We need the front housing of a planetary gearhead, 3,000 a year. It carries the output shaft and bolts the gearhead to a plate. Measure from its joint with the gear housing, forward positive.

- Gear housing: 60 mm square, bore 48 H6, free to 16.5 mm behind the joint. An 11 mm flute runs along each corner, in line with the plate's M5 screws; they come from behind, and their heads sit in the flutes, on this part's rear face. Four M4 screws arrive at (16, 25) and its quarter turns, their tips at +8.
- A turning carrier, 41 mm across, reaches forward to -13.
- Two bearings, 17 x 40 x 12, centred at -6 and +25. The front one is fixed axially; the rear one floats.
- A 17 x 35 x 5 shaft seal goes ahead of them.
- Plate: rear face at +15, bore 50 H7, four M5 threads on a 70 mm circle.
- The pulley starts at +41.

The belt pulls 900 N sideways at +52, and peak torque is 25.5 N·m. Oil splash reaches the front.

With the belt 27 mm ahead of the front bearing, that bearing takes 900 × 58 / 31 = 1,684 N. Alignment of the two seats matters most, so both bearings share one 40 mm bore, cut in the same chucking as the 47.99 mm boss that centres the gear housing.

The part is turned from 60 mm square 6061-T6 bar, whose flats stay as the outline. The front bearing sits between a shoulder, opened to 33 mm, and a circlip groove; the rear one has no stop and floats. The boss is 15 mm long, with its mouth relieved to 43 mm to clear the carrier by 1 mm all round.

A 49.99 mm spigot, 7 mm long, centres the plate. The nose then drops to 48 mm round the seal and ends at +38, 3 mm short of the pulley. Four 5.5 mm holes pass the plate's screws. The M4 threads are 10 mm deep and blind, so they don't open the front face.

CAD program (build123d, mm):

```python
"""Output flange."""

from math import cos, radians, tan
from build123d import *

REGISTER = 0.01  # a centring spigot, h6, under its recess: H6 in the gear housing, H7 in the plate
EDGE = 0.3
PITCH = {2: 0.4, 2.5: 0.45, 3: 0.5, 4: 0.7, 5: 0.8, 6: 1}
CLEARANCE = {2: 2.4, 2.5: 2.9, 3: 3.4, 4: 4.5, 5: 5.5}
FRAME, CORNER_D, PILOT_D, BOLT_CIRCLE = 60, 80, 50, 70
BOLT = BOLT_CIRCLE / 2 * cos(radians(45))
ADAPTER_L, GEAR_HOUSING_L, OUTPUT_FLANGE_T = 41, 34, 15
OUTPUT_FLANGE_AT = ADAPTER_L + GEAR_HOUSING_L
BOSS_D = 48
BOSS_L = 15
OUTPUT_BEARING = (17, 40, 12)
OUTPUT_BEARING_AT = 63
BEARING_SPACER_L = 19
OUTPUT_SHOULDER_AT = OUTPUT_BEARING_AT + 2 * OUTPUT_BEARING[2] + BEARING_SPACER_L
SHOULDER_Z, OUTPUT_PILOT_L, OUTPUT_NOSE_D = OUTPUT_SHOULDER_AT - OUTPUT_FLANGE_AT, 7, 48
SEAL_D, SEAL_W, SEAL_Z = 35, 5, SHOULDER_Z + 2
OUTPUT_OUTSIDE = [(BOSS_D - REGISTER, 0), (CORNER_D, OUTPUT_FLANGE_T), (PILOT_D - REGISTER, OUTPUT_FLANGE_T + OUTPUT_PILOT_L),
                  (OUTPUT_NOSE_D, SEAL_Z + SEAL_W)]
OUTPUT_INSIDE = [(43, OUTPUT_BEARING_AT - OUTPUT_FLANGE_AT - 0.4), (OUTPUT_BEARING[1], SHOULDER_Z), (33, SEAL_Z), (SEAL_D, SEAL_Z + SEAL_W)]
OUTPUT_GROOVE = (42.5, SHOULDER_Z - OUTPUT_BEARING[2] - 1.85, SHOULDER_Z - OUTPUT_BEARING[2])  # DIN 472
GEAR_TIE = (16, 25)
GEAR_TIE_THREAD = 10
FLIP = Rot(180, 0, 0)


def quad(x, y):
    """A point in each corner of the frame."""
    return [(x, y), (-y, x), (-x, -y), (y, -x)]


BOLTS = quad(BOLT, BOLT)


def underneath(points, z):
    return [Pos(x, y, z) * FLIP for x, y in points]


def contour(steps, start=0, inside=False, edge=EDGE):
    """(radius, z) along a row of steps, with a lead-in chamfer on each outer corner."""
    way, points = -1 if inside else 1, []
    for k, (d, end) in enumerate(steps):
        rises = [way * (d - steps[j][0]) / 2 if 0 <= j < len(steps) else 2 * edge for j in (k - 1, k + 1)]
        first, last = [min(edge, round(rise / 2, 1)) if rise > 0.15 else 0 for rise in rises]
        points += [(d / 2 - way * first, start), (d / 2, start + first)] if first else [(d / 2, start)]
        points += [(d / 2, end - last), (d / 2 - way * last, end)] if last else [(d / 2, end)]
        start = end
    return points


def bore(steps, start=0):
    return contour(steps, start, inside=True)


def half_section(outside, inside=None):
    inside = inside or [(0, outside[0][1]), (0, outside[-1][1])]
    with BuildSketch(Plane.XZ) as half:
        Polygon(*outside, *inside[::-1], align=None)
    return half.sketch


def band(d0, d1, z0, z1):
    """Half section of a plain ring."""
    return half_section([(d1 / 2, z0), (d1 / 2, z1)], [(d0 / 2, z0), (d0 / 2, z1)])


def bore_groove(d, z0, z1):
    return band(d - 3, d, z0, z1)


def pilot_depth(m, depth):
    return depth + 3 * PITCH[m]


def tapped(m, depth):
    """A blind tapped hole down from z = 0, ending in the tap drill's point."""
    r, floor = (m - PITCH[m]) / 2, -pilot_depth(m, depth)
    with BuildPart() as hole:
        with BuildSketch(Plane.XZ):
            Polygon((0, 0), (0, floor - r * tan(radians(31))), (r, floor), (r, -depth), (m / 2, -depth), (m / 2, 0), align=None)
        revolve(axis=Axis.Z)
    return hole.part


with BuildPart() as flange:
    Box(FRAME, FRAME, 2 * FRAME)
    revolve(half_section(contour(OUTPUT_OUTSIDE, -BOSS_L), bore(OUTPUT_INSIDE, -BOSS_L)), Axis.Z, mode=Mode.INTERSECT)
    revolve(bore_groove(*OUTPUT_GROOVE), Axis.Z, mode=Mode.SUBTRACT)
    with Locations(*BOLTS):
        Hole(CLEARANCE[5] / 2)
    with Locations(*underneath(quad(*GEAR_TIE), 0)):
        add(tapped(4, GEAR_TIE_THREAD), mode=Mode.SUBTRACT)

result = flange.part
```
